Each of our 600 pole-mounted breakers a year must carry its ratings where a fitter can read them before it is lifted: maker, type, serial number, 12 kV, 630 A, 20 kA and 50 Hz.

- Place: the flat front of the box, 3 mm powder-coated steel. Between the position indicator and the control socket about 155 × 125 mm is free.
- Inside, a power supply stands 2.6 mm behind this sheet. Whatever holds the plate must stay within that gap.
- The text must remain legible, and the plate attached, in sun, rain and dust from −40 to +40 °C for the life of the breaker.
- It carries no load.

Since the plate bears no load, weather and the shallow gap behind the sheet govern it. It is 0.8 mm aluminium 5052, laser-cut and anodised, so it doesn't rust at its cut edges. At 600 a year a blanking tool isn't worth its price.

At 118 × 76 mm it fits the free area with at least 15 mm to its neighbours.

Four 3.1 mm holes take 3 mm rivets, which hold without relying on glue. A rivet's closed end stands about 1.8 mm proud inside, less than the 2.6 mm in front of the power supply. The holes lie 106 × 64 mm apart, 6 mm in from each edge, so the corners are held down and the middle stays free for text. The corners are rounded to 1.5 mm, so that they don't catch a glove.

The model, in FreeCAD:

```python
"""Nameplate."""

import FreeCAD as App
import Part
from FreeCAD import Vector


def corners(x, y):
    return [(i * x, j * y) for i in (-1, 1) for j in (-1, 1)]


BOX_L = 900
LABEL_T = 0.8
NAMEPLATE_SIZE = (118, 76)
NAMEPLATE_RIVETS = corners(53, 32)


def drill(piece, places, diameter):
    """Holes square to the XY plane, through the piece."""
    holes = [Part.makeCylinder(diameter / 2, 2 * BOX_L, Vector(x, y, -BOX_L)) for x, y in places]
    return piece.cut(holes)


size = NAMEPLATE_SIZE
rivets = NAMEPLATE_RIVETS
hole = 3.1

label = Part.makeBox(*size, LABEL_T, Vector(-size[0] / 2, -size[1] / 2, 0))
upright = [e for e in label.Edges if e.BoundBox.ZLength > LABEL_T / 2]
label = label.makeFillet(1.5, upright)
label = drill(label, rivets, hole)

result = label
Part.show(result)
```
